A server fan's rotor must move 12.5 l/s of air at up to 60 °C and about 8,000 rpm. Sizes are from the axis and the duct's inlet face, z = 0. The throat's radius is 28.58 mm at z = 20, and a fixed motor base of 17.3 mm radius begins at z = 28. The part is carried by a 3 mm shaft whose knurled end starts at z = 3.6. It drives through a steel cup, 31 mm across from z = 8 to 27, with a 10 mm centre hole and four 2.5 mm holes at 9 mm radius. In the cup a magnet of 26.5 mm bore must seat at z = 11.5. A 4.3 mm spring, 4 mm long as fitted, bears on the inlet bearing's face at z = 12.5; in a knock the rotor may move 0.5 mm that way. Plastic must be V-0; 200,000 a year.

Moulding the part in PBT-GF30 V0 over both shaft and cup lets one core centre all three, and the plastic that runs through the cup's holes carries the torque.

There are seven blades with a tip radius of 27.9 mm, 0.68 mm from the throat at their trailing edge. At mid-span each sweeps about 41° of the 51.4° pitch, so none covers the next and the mould opens straight along the axis. They run from z = 3 to 20 on a hub of 17 mm radius, close to that of the base behind it.

Inside, a pocket seats the spring at z = 8.5. The collar round it ends at z = 12, so a knock is stopped by the bearing's outer ring after 0.5 mm, while the hub's end still has 0.5 mm to the base. A 0.9 mm lining covers the cup's floor, and a ledge at z = 11.5 seats the magnet. The nose is hollowed into seven ribbed bays, which also take balancing putty.

The part in FreeCAD (millimetres):

```python
"""Impeller. Moulded over shaft and yoke, which one core centres. The finished rotor is balanced to G6.3 in two planes,
with putty in the nose's bays and in the yoke's rim, beyond the magnet."""

import FreeCAD as App
import Part
from FreeCAD import Vector
from math import cos, degrees, radians, sin, tan

DRAFT = 0.6
BLEND = 0.6
DEPTH = 38
BLADES, BLADE_AT, BLADE_SPAN, TIP_R = 7, 17.3, 36.2, 27.9
BLADE_Z, BLADE_RADII = (3, 20), (16, 23, 30)
LEADING_BOW, TRAILING_BOW = (3, -0.8, 0.7), (0.3, 4.3, -2.8)
HUB_R, HUB_Z, HUB_END, HUB_WALL = 17, 2, 27, 1.4
HUB_BOSS_R, LINING, END_PLAY = 4, 0.9, 0.5
YOKE_D, YOKE_T, YOKE_R, YOKE_Z, YOKE_HOLE = 31, 0.76, 2.4, 8, 10
RIVETS, RIVET_R, RIVET_D = 4, 9, 2.5
MAGNET_BORE = 26.5
MAGNET_Z = 11.5
BEARING_BORE = 3
SHAFT_D = BEARING_BORE - 0.01
TUBE_Z = 12.5
TUBE_L = 22.5
TUBE_END = TUBE_Z + TUBE_L
SHAFT_Z, SHAFT_L, KNURL_D, KNURL_L, NECK_D, NECK_W = 3.6, 33, 3.2, 3.5, 2.6, 0.8
GROOVE_D, GROOVE_W, CLIP_T, CHAMFER = 2.3, 0.7, 0.6, 0.3  # DIN 6799 size 2.3
GROOVE_END = TUBE_END + CLIP_T - SHAFT_Z
SPRING_D = 4.3
SPRING_L = 4


def polar(r, angle, z):
    return Vector(r * cos(radians(angle)), r * sin(radians(angle)), z)


def turned(*points):
    """A body of revolution about Z through corners (r, z), or (r, z, radius) if rounded. The first is always sharp."""
    corners = [Vector(p[0], 0, p[1]) for p in points]
    edges, at = [], corners[0]
    for p, before, corner, after in zip(points[1:], corners, corners[1:], corners[2:] + corners[:1]):
        if len(p) == 3:
            radius = p[2]
            back, ahead = (before - corner).normalize(), (after - corner).normalize()
            half = back.getAngle(ahead) / 2
            start = corner + back * (radius / tan(half))
            middle = corner + (back + ahead).normalize() * (radius / sin(half) - radius)
            end = corner + ahead * (radius / tan(half))
            edges += [Part.LineSegment(at, start).toShape(), Part.Arc(start, middle, end).toShape()]
            at = end
        else:
            edges.append(Part.LineSegment(at, corner).toShape())
            at = corner
    edges.append(Part.LineSegment(at, corners[0]).toShape())
    return Part.Face(Part.Wire(edges)).revolve(Vector(0, 0, 0), Vector(0, 0, 1), 360)


def pattern(shape, count):
    return [shape.rotated(Vector(0, 0, 0), Vector(0, 0, 1), 360 * k / count) for k in range(count)]


def fin(radii, rows):
    """A loft through rows (z, angles of one face, angles of the other), with one angle at each of three radii."""
    sections = []
    for z, first, second in rows:
        a = [polar(r, angle, z) for r, angle in zip(radii, first)]
        b = [polar(r, angle, z) for r, angle in zip(radii, second)]
        tip = polar(radii[2], (first[2] + second[2]) / 2, z)
        sections.append(Part.Wire([
            Part.Arc(a[0], a[1], a[2]).toShape(),
            Part.Arc(a[2], tip, b[2]).toShape(),
            Part.Arc(b[2], b[1], b[0]).toShape(),
            Part.LineSegment(b[0], a[0]).toShape(),
        ]))
    return Part.makeLoft(sections, True, False, False, 8)


def aside(radii, angles, mm):
    return [a + degrees(mm / r) for r, a in zip(radii, angles)]


def foil(radii, rows):
    """A blade or vane from rows (z, angles of its middle, width round the axis)."""
    return fin(radii, [(z, aside(radii, mid, -w / 2), aside(radii, mid, w / 2)) for z, mid, w in rows])


def lee(radii, rows):
    """What a blade or vane covers, seen from its first edge: the walls there are drafted the other way."""
    z0, edge, w = rows[0]
    return fin(radii, [(z, aside(radii, edge, -w / 2 - 0.2 - 0.05 * abs(z - z0)), mid) for z, mid, _ in rows])


STEPS = (0, 0.25, 0.5, 0.75, 1)
BLADE = [(BLADE_Z[0] + (BLADE_Z[1] - BLADE_Z[0]) * t,
          [BLADE_AT + BLADE_SPAN * t * (1.3 - 0.3 * t) + a + (b - a) * t for a, b in zip(LEADING_BOW, TRAILING_BOW)],
          1.5 - 0.3 * t + 2.2 * t * (1 - t)) for t in STEPS]


def make_shaft():
    r, knurl, neck = SHAFT_D / 2, KNURL_D / 2, KNURL_L + NECK_W
    return turned((0, 0), (knurl - CHAMFER, 0), (knurl, CHAMFER), (knurl, KNURL_L), (NECK_D / 2, KNURL_L), (NECK_D / 2, neck), (r, neck),
                  (r, GROOVE_END - GROOVE_W), (GROOVE_D / 2, GROOVE_END - GROOVE_W), (GROOVE_D / 2, GROOVE_END), (r, GROOVE_END),
                  (r, SHAFT_L - CHAMFER), (r - CHAMFER, SHAFT_L), (0, SHAFT_L))


def cup(d, radius, z, height):
    return turned((0, z), (d / 2, z, radius), (d / 2, z + height), (0, z + height))


def make_yoke():
    yoke = cup(YOKE_D, YOKE_R + YOKE_T, 0, HUB_END - YOKE_Z)
    yoke = yoke.cut(cup(YOKE_D - 2 * YOKE_T, YOKE_R, YOKE_T, DEPTH))
    yoke = yoke.cut(Part.makeCylinder(YOKE_HOLE / 2, DEPTH))
    # the hub's plastic runs through these and takes the torque
    return yoke.cut(pattern(Part.makeCylinder(RIVET_D / 2, DEPTH, Vector(RIVET_R, 0, 0)), RIVETS))


(lead, trail), deck, floor = BLADE_Z, YOKE_Z - HUB_WALL, YOKE_Z + YOKE_T + LINING
rim, bore, seat, stop = HUB_R - 0.3 - HUB_WALL, YOKE_D / 2 - YOKE_T, TUBE_Z - SPRING_L, TUBE_Z - END_PLAY

impeller = turned((0, HUB_Z), (HUB_R - 0.3, HUB_Z, 0.8), (HUB_R, trail), (HUB_R - 0.15, HUB_END), (0, HUB_END))
covered = lee(BLADE_RADII, BLADE).common(
    turned((0, lead), (HUB_R + 0.35, lead), (HUB_R + 0.05, trail), (0, trail)))
impeller = impeller.fuse(pattern(covered, BLADES))
blade = foil(BLADE_RADII, BLADE).common(Part.makeCylinder(TIP_R, DEPTH))
impeller = impeller.fuse(pattern(blade, BLADES)).removeSplitter()

# Ribbed bays in the nose
impeller = impeller.cut(
    turned((HUB_BOSS_R - 0.1, HUB_Z), (rim, HUB_Z), (rim - 0.1, deck, BLEND), (HUB_BOSS_R, deck, BLEND)))
rib_end = HUB_Z + 0.5
slope = (deck - rib_end) * tan(radians(DRAFT))
inner, outer = 9.5 - 13 / 2, 9.5 + 13 / 2
rib = Part.makeWedge(inner + slope, rib_end, -0.5 + slope, -0.5, inner,
                     outer - slope, deck, 0.5 - slope, 0.5, outer)
rib = rib.rotated(Vector(0, 0, 0), Vector(1, 0, 0), 90)
impeller = impeller.fuse(pattern(rib, BLADES))

# Inside the yoke: the spring's seat, a collar that stops the rotor on the bearing in a knock, and the magnet's seat
impeller = impeller.cut(
    turned((0, seat), (SPRING_D / 2 + 0.35, seat), (SPRING_D / 2 + 0.4, stop), (HUB_BOSS_R - 0.1, stop), (HUB_BOSS_R, floor, BLEND),
           (MAGNET_BORE / 2, floor, BLEND), (MAGNET_BORE / 2 + 0.1, MAGNET_Z), (bore, MAGNET_Z), (bore, HUB_END), (0, HUB_END)))
impeller = impeller.cut(make_shaft().translated(Vector(0, 0, SHAFT_Z))).cut(make_yoke().translated(Vector(0, 0, YOKE_Z)))

result = impeller.removeSplitter()
Part.show(result)
```
